One of three white skins that close the body of a hanging delta robot, each over one arm and its drive. 600 a year, dry hall, knocks by hand only.

Datum: robot centre at shoulder height; x out along the arm, y across, z up.
- The arm is 50 mm wide and swings about x = 150, from 40° above level, or 49° with its buffer squeezed, to 90° below. It has a round hub of 80 mm on its axis, and tapers from 47 mm deep there to 22 mm at 350 mm.
- To be covered: a steel block 136 mm high out to x = 236, and casting ears 98 mm high out to x = 268.
- Edges in plan: an arc of R1,383 about (-1138, -444) and one of R1,547 about (1012, -980). Blue strips are bonded under both on 11 mm flanges.
- Lower edge at z = -52, where removable belly panels begin.
- Two posts with 32 mm pads are bonded inside at (240, 86) and (238, -108).
- Two cleats, 32 mm wide, are bonded inside above the lower edge. They reach down past it and take the belly panels' screws at (324, 200) and (296, -200).
- Outer limit: 600 mm from the centre.

A skin nearly 900 mm long, 600 times a year, suits vacuum forming: the tool is cheap and the colour lies in the sheet. I use grey ABS with a white cap layer, from a 4 mm sheet: forming stretches the middle section from 254 to 331 mm, which leaves the wall about 3 mm thick on average.

- Its section is part of an ellipse, widest 12 mm above the shoulders, then tucking under to the lower edge. It clears the block and the ears without a flat that would drum.
- That tuck would lock on a tool drawn straight up. I draw the lobe outward, 18° above the horizontal, and the whole surface comes free.
- The router then trims the two arcs and the lower edge, and cuts the arm's slot. At 61 mm the slot leaves 5.5 mm on each side of the arm. It ends round, 234 mm from the centre, and is open at the bottom because the arm swings straight down.
- There are no screw holes: flanges, pads and cleats are bonded inside, so the outside stays clean.

The model, in CadQuery:

```python
"""Lobe. A lobe as it lies on its forming tool: the origin is still the robot's centre, but z is the draw, and the lobe is turned 45 degrees about it."""

import math
from functools import cache
import cadquery as cq

LOBE_ROWS = [(-520, 218, 100), (-440, 273, 129), (-270, 334, 154), (-40, 361, 171), (200, 377, 160), (380, 357, 141), (450, 329, 134)]
CROWN_X = 63
WAIST_Z = 12
WALL = 3
HEM_Z = -52
LONG_EDGE, SHORT_EDGE = (-1138, -444, 1383), (1012, -980, 1547)  # arcs in plan: centre and radius
LOBE_DRAW, LOBE_ASKEW = 18, 45  # a lobe leaves its tool this far above the horizontal, and lies this far across the sheet
SLOT_WIDTH, SLOT_X, SLOT_END = 61, 234, 21  # the round end is foreshortened along the draw


def span(a, b, steps):
    return [a + (b - a) * k / steps for k in range(steps + 1)]


def solve(f, a, b):
    """Where f changes its sign between a and b."""
    low = f(a) > 0
    for _ in range(26):
        m = (a + b) / 2
        a, b = (m, b) if (f(m) > 0) == low else (a, m)
    return m


ROW_SCALES = [1 / math.prod(a[0] - b[0] for b in LOBE_ROWS if b is not a) for a in LOBE_ROWS]


@cache
def lobe_row(y):
    """Half width and half height of a lobe's section, on one smooth curve through the rows."""
    gaps = [y - row[0] or 1e-9 for row in LOBE_ROWS]
    shares = [math.prod(gaps) / gap * scale for gap, scale in zip(gaps, ROW_SCALES)]
    return sum(s * row[1] for s, row in zip(shares, LOBE_ROWS)) - CROWN_X, sum(s * row[2] for s, row in zip(shares, LOBE_ROWS)) - WAIST_Z


def skin(y, angle, depth=0):
    """A point of the section at y, so far above the waist, and so deep under the outside."""
    def outside(y, t):
        wide, high = lobe_row(y)
        return cq.Vector(CROWN_X + wide * math.cos(t), y, WAIST_Z + high * math.sin(t))
    t = math.radians(angle)
    p = outside(y, t)
    n = (outside(y + 0.01, t) - p).cross(outside(y, t + 1e-4) - p).normalized()
    return p - cq.Vector(n.x, 0, n.z) * (depth / (1 - n.y ** 2))


def beyond(point, arc):
    return math.hypot(point.x - arc[0], point.y - arc[1]) - arc[2]


def hem(y):
    return skin(y, solve(lambda t: skin(y, t, WALL).z - HEM_Z, -70, 0), WALL)


def lobe_edges():
    """The long edge, the hem and the short edge, on the inside of the wall."""
    along = lambda y: skin(y, solve(lambda t: beyond(skin(y, t, WALL), LONG_EDGE), 0, 100), WALL)
    tip = lambda t: skin(solve(lambda y: beyond(skin(y, t, WALL), LONG_EDGE), -520, -330), t, WALL)
    short = lambda t: skin(solve(lambda y: beyond(skin(y, t, WALL), SHORT_EDGE), 200, 450), t, WALL)
    corner_y = solve(lambda y: beyond(along(y), SHORT_EDGE), 200, 270)
    corner = solve(lambda t: beyond(skin(corner_y, t, WALL), LONG_EDGE), 0, 100)
    tip_end, short_end = solve(lambda t: tip(t).z - HEM_Z, -38, 0), solve(lambda t: short(t).z - HEM_Z, -50, 0)
    long_edge = [along(y) for y in span(corner_y, -400, 14)] + [tip(t) for t in span(32, tip_end, 10)]
    short_edge = [short(short_end), *(short(t) for t in span(short_end, corner, 16)[1:-1]), long_edge[0]]
    return long_edge, [long_edge[-1], *(hem(y) for y in span(long_edge[-1].y, short_edge[0].y, 16)[1:-1]), short_edge[0]], short_edge


def curve(points):
    return cq.Edge.makeSpline(points, parameters=list(range(len(points))))


def wall_section(outer, inner):
    return cq.Wire.assembleEdges([curve(outer), cq.Edge.makeLine(outer[-1], inner[-1]), curve(inner), cq.Edge.makeLine(inner[0], outer[0])])


LOBE_PLANE = cq.Plane.XY().rotated((0, 90 - LOBE_DRAW, 0))
LOBE_FRAME = LOBE_PLANE.rotated((0, 0, -LOBE_ASKEW))
LOBE_ANGLES = span(-50, 100, 15)


def lobe_trim(height):
    """A lobe's outline, seen along its draw."""
    slot_end = LOBE_PLANE.toLocalCoords(skin(0, solve(lambda t: skin(0, t).x - SLOT_X, 0, 90))).x
    outline = cq.Workplane("XY")
    for edge in lobe_edges():
        outline = outline.spline([(p.x, p.y) for p in map(LOBE_PLANE.toLocalCoords, edge)])
    slot = (
        cq.Workplane("XY")
        .moveTo(slot_end + SLOT_END, SLOT_WIDTH / 2)
        .ellipseArc(SLOT_END, SLOT_WIDTH / 2, 90, 270)
        .hLine(400)
        .vLine(SLOT_WIDTH)
        .close()
        .extrude(height)
    )
    return outline.wire().extrude(height).cut(slot).rotate((0, 0, 0), (0, 0, 1), LOBE_ASKEW)


sections = [wall_section(*([LOBE_FRAME.toLocalCoords(skin(y, t, depth)) for t in LOBE_ANGLES] for depth in (0, WALL))) for y in span(-510, 440, 19)]
lobe = cq.Workplane(obj=cq.Solid.makeLoft(sections))

result = lobe.intersect(lobe_trim(450))
```
